A small air gripper needs a cover against dust over its upper deck and the flanks of its tower, 5,000 a year, fitted from above. From the deck's middle, X across and Y along, the deck is 64 mm long and 30.6 mm wide, 30 mm at its ends, and falls 0.5° toward both ends; the tower is 18.7 mm wide, narrows 0.5° toward both ends, and is rounded at 11 mm about pivots at Y = ±8.25, 12.1 mm up, with ledges at its foot 52.8 mm long over both. Two blind holes at (11.7, -13.3) and (-11.7, 13.3), 3.4 mm wide, 6.8 mm deep and tapered 2° a side, are free for holding it, while jaw legs swing past beyond X = ±10.5 and down to 4.9 mm above the deck, and a press must reach the 11 mm bushes at the pivots.

The cover carries no load, so it is injection moulded in PA6. A frame of 63.8 by 30 mm stands 4.6 mm above the deck, 0.3 mm under the swinging legs. It is hollow from below, with a top and outer walls of 1.3 mm.

The opening, 19.1 by 53.1 mm at its foot, passes over tower and ledges. Two cheeks rise from it along the tower's flanks. They are 0.7 mm thick, so their outsides lie at most 10.25 mm from the middle, inside the 10.5 mm that the legs leave. Each cheek has two 12 mm holes, through which the press reaches the 11 mm bushes. Slides in the mould form them.

Two pegs go 3 mm into the deck's holes. Each is a cross of 1.1 mm ribs, 0.2 mm larger than its hole and with the same taper. Only the ribs' edges crush, so the pegs hold without a close tolerance.

CAD program (CadQuery, mm):

```python
"""Cover. The origin lies 21.2 mm below the deck's middle; Z points up."""

import math
import cadquery as cq

DRAFT_OUT = 0.5
DRAFT_IN = 1
DRAFT_PIN = 2
BODY_L = 64
DECK_Z = 21.2
POCKET_X = 11.7  # the deck's two holes for the pegs
POCKET_W = 3.4
POCKET_Y = (11.6, 30.2)
PIVOT_Y = 8.25
PIVOT_Z = 33.3
COVER_L = 63.8
COVER_W = 30
COVER_Z = 25.8
COVER_END_R = 2.5
COVER_EDGE_R = 0.8
COVER_DRAFT = 2
COVER_WALL = 1.3
OPENING_W = 19.1
OPENING_L = 53.1
CHEEK_R = 9.4
CHEEK_T = 0.7  # the cheeks lie on the tower's flanks, so that the cover slides down over it
CHEEK_HOLE_D = 12  # the press's anvil reaches the bush through it
PEG_RIB_T = 1.1  # two cross-ribbed pegs hold it on the deck
PEG_DEPTH = 3
PEG_CRUSH = 0.2
POCKET_MOUTH_Z = DECK_Z + 0.5
PEG_Y = POCKET_Y[0] + POCKET_W / 2
PEG_ROOT_Z = COVER_Z - COVER_WALL
PEG_L = PEG_ROOT_Z - DECK_Z + PEG_DEPTH
COVER_FOOT = DECK_Z - 0.4
COVER_TOP = PIVOT_Z + CHEEK_R


def tan(degrees):
    return math.tan(math.radians(degrees))


def side_prism(points):
    """The side view's outline, drawn out across the whole width."""
    return cq.Workplane("YZ", origin=(-BODY_L, 0, 0)).polyline(points).close().extrude(2 * BODY_L)


def flanks(half_w, angle):
    """All that lies between two flanks, half_w from the middle at the foot, which lean in."""
    top_z = COVER_TOP + 1
    top_w = half_w - (top_z - COVER_FOOT) * tan(angle)
    return (
        cq.Workplane("XZ", origin=(0, BODY_L, 0))
        .polyline([(-half_w, COVER_FOOT), (half_w, COVER_FOOT), (top_w, top_z), (-top_w, top_z)])
        .close()
        .extrude(2 * BODY_L)
    )


def rounded_prism(width, length, r, height, angle):
    """A rounded rectangle that rises from the foot with its sides leaning in."""
    outline = cq.Sketch().rect(width, length).vertices().fillet(r)
    return cq.Workplane("XY", origin=(0, 0, COVER_FOOT)).placeSketch(outline).extrude(height, taper=angle)


def cover_block(inset, edge_r):
    """The frame's block, less inset all round: well rounded at the ends, lightly along the sides."""
    top_z, end = COVER_Z - inset, COVER_L / 2 - inset
    lean = (top_z - COVER_FOOT) * tan(COVER_DRAFT)
    return (
        side_prism([(-end, COVER_FOOT), (end, COVER_FOOT), (end - lean, top_z), (lean - end, top_z)])
        .edges("|X and >Z")
        .fillet(COVER_END_R - inset)
        .intersect(flanks(COVER_W / 2 - inset, COVER_DRAFT))
        .faces("<X or >X")
        .edges()
        .filter(lambda e: e.Center().z > DECK_Z)
        .fillet(edge_r)
    )


def cover_outside():
    """The frame and the two cheeks as one block."""
    root = COVER_Z - 1
    foot, head = [PIVOT_Y + CHEEK_R + (PIVOT_Z - z) * tan(DRAFT_IN) for z in (root, COVER_TOP)]
    return (
        side_prism([(-foot, root), (foot, root), (head, COVER_TOP), (-head, COVER_TOP)])
        .edges("|X and >Z")
        .fillet(CHEEK_R)
        .intersect(flanks(OPENING_W / 2 + CHEEK_T, DRAFT_OUT))
        .union(cover_block(0, COVER_EDGE_R))
    )


def paired(part):
    """The part and its twin over the deck's other hole."""
    return part.union(part.rotate((0, 0, 0), (0, 0, 1), 180))


def cover_rib(across, along):
    """A rib that hangs from the frame's ceiling, over one of the deck's holes."""
    root = cq.Plane(origin=(POCKET_X, -PEG_Y, PEG_ROOT_Z), xDir=(1, 0, 0), normal=(0, 0, -1))
    return cq.Workplane(root).rect(across, along).extrude(PEG_L, taper=DRAFT_IN)


def cover_pegs():
    """Two crossed ribs each, tapered like their holes, which crush the ribs' edges."""
    root_r = (POCKET_W + PEG_CRUSH) / 2 + (PEG_ROOT_Z - POCKET_MOUTH_Z) * tan(DRAFT_PIN)
    cone = cq.Solid.makeCone(
        root_r,
        root_r - PEG_L * tan(DRAFT_PIN),
        PEG_L,
        pnt=cq.Vector(POCKET_X, -PEG_Y, PEG_ROOT_Z),
        dir=cq.Vector(0, 0, -1),
    )
    pin = cq.Workplane(obj=cone).faces("<Z").edges().fillet(0.6)
    cross = cover_rib(2 * POCKET_W, PEG_RIB_T).union(cover_rib(PEG_RIB_T, 2 * POCKET_W))
    return paired(pin.intersect(cross))


def cover_channel(pegs):
    """The channel that hollows the frame from below."""
    skirt = rounded_prism(
        OPENING_W + 2 * CHEEK_T, OPENING_L + 2 * CHEEK_T, 1.2, COVER_Z - COVER_FOOT, -DRAFT_IN
    )
    channel = cover_block(COVER_WALL, 0.6).cut(skirt)
    inner = channel.faces(">Z").val().innerWires()
    channel = channel.newObject(inner).edges().fillet(0.5)
    return channel.cut(pegs).cut(paired(cover_rib(POCKET_W + COVER_WALL, PEG_RIB_T)))


# All that lies under the deck, which falls from its middle toward both ends.
deck_end_z = DECK_Z - BODY_L * tan(DRAFT_OUT)
deck_parting = side_prism(
    [(-BODY_L, -BODY_L), (BODY_L, -BODY_L), (BODY_L, deck_end_z), (0, DECK_Z), (-BODY_L, deck_end_z)]
)

# The opening for the tower.
opening = rounded_prism(OPENING_W, OPENING_L, 0.4, COVER_TOP + 1 - COVER_FOOT, DRAFT_OUT)

cheek_holes = (
    cq.Workplane("YZ", origin=(-COVER_W, 0, 0))
    .pushPoints([(-PIVOT_Y, PIVOT_Z), (PIVOT_Y, PIVOT_Z)])
    .circle(CHEEK_HOLE_D / 2)
    .extrude(2 * COVER_W)
)

pegs = cover_pegs()
result = (
    cover_outside()
    .cut(deck_parting)
    .cut(opening)
    .cut(cover_channel(pegs))
    .union(pegs)
    .cut(cheek_holes)
)
```
